- One layer of the ring that closes the magnetic circuit round a motor's teeth. 120, bonded to each other by baking at 190 °C, make a 60 mm stack; 1.2 million a year.
- Datum: the motor's axis, first tooth at 0°.
- Inside: twelve teeth at 30° spacing, 6.8 mm wide, their tips 36.025 mm from the axis. The ring is shrunk over them and must grip the tips.
- Between the teeth lie wound coils with flat outer ends, 34.95 mm from the axis.
- Outside: an aluminium housing with an 80 mm H7 bore, shrunk on, that must still grip at 150 °C.
- A 3 mm pin at 90° reaches in to 38.5 mm from the axis.
- Flux alternates at 250 Hz, a third of a cycle apart from tooth to tooth; each tooth's flux divides to both sides.

At 250 Hz eddy currents decide the material: 0.5 mm electrical steel M400-50A, coated with a bonding varnish that keeps the layers insulated and, once baked, holds them together. A compound die pierces and blanks the sheet in one stroke, which keeps inside and outside true to each other.

- Outside diameter is 80.15 mm. After the bore's tolerance, 0.12 mm of grip is left, which the housing's expansion uses up only at 150 °C.
- Twelve pockets reach to 36 mm, so the star is 0.05 mm tight across its tips. They are 6.86 mm wide, free at the flanks, so only the tips locate it.
- Between the pockets the inside is a twelve-sided polygon, 35 mm to each flat, just clear of the coils.
- The ring is 3.8 mm wide at the polygon's corners. As neighbouring teeth peak a third of a cycle apart, sinusoidal flux there reaches 1/√3, or 0.58, of a tooth's peak. At the tooth's density that would take 3.9 mm, so the ring runs about 2% denser than the tooth.
- The pin's keyway lies behind a tooth's middle, where the flux divides and least iron is needed.

CAD program (CadQuery, mm):

```python
"""Yoke sheet."""

import math

import cadquery as cq

STATOR_HALF = 43.5
TEETH, SHEET_T = 12, 0.5
STACK_D = 80
SHRINK_FIT = 0.15
STATOR_PIN = (3, 5)
PIN_PLAY = 0.1
TOOTH_W = 6.8
YOKE_FLAT = 35
TOOTH_TIP = 36
FLANK_PLAY = 0.06
TIP_R = 0.3
HALF_SLOT = 180 / TEETH


def twelve_flats(flat):
    """A polygon with a flat under each tooth."""
    return (
        cq.Workplane("XY")
        .polygon(TEETH, 2 * flat / math.cos(math.radians(HALF_SLOT)))
        .extrude(SHEET_T)
        .rotate((0, 0, 0), (0, 0, 1), HALF_SLOT)
    )


def teeth(width, tip, corner):
    bar = cq.Workplane("XY").rect(2 * tip, width).extrude(SHEET_T).edges("|Z").fillet(corner)
    bars = bar
    for i in range(1, TEETH // 2):
        bars = bars.union(bar.rotate((0, 0, 0), (0, 0, 1), i * 2 * HALF_SLOT))
    return bars


def yoke_keyway():
    bottom = STATOR_HALF - STATOR_PIN[1] - 2 * PIN_PLAY
    return (
        cq.Workplane("XY")
        .center(0, bottom + STATOR_PIN[1] / 2)
        .rect(STATOR_PIN[0] + PIN_PLAY, STATOR_PIN[1])
        .extrude(SHEET_T)
        .edges("|Z")
        .fillet(TIP_R)
    )


result = (
    cq.Workplane("XY")
    .circle((STACK_D + SHRINK_FIT) / 2)
    .extrude(SHEET_T)
    .cut(twelve_flats(YOKE_FLAT))
    .cut(teeth(TOOTH_W + FLANK_PLAY, TOOTH_TIP, TIP_R - 0.05))
    .cut(yoke_keyway())
)
```
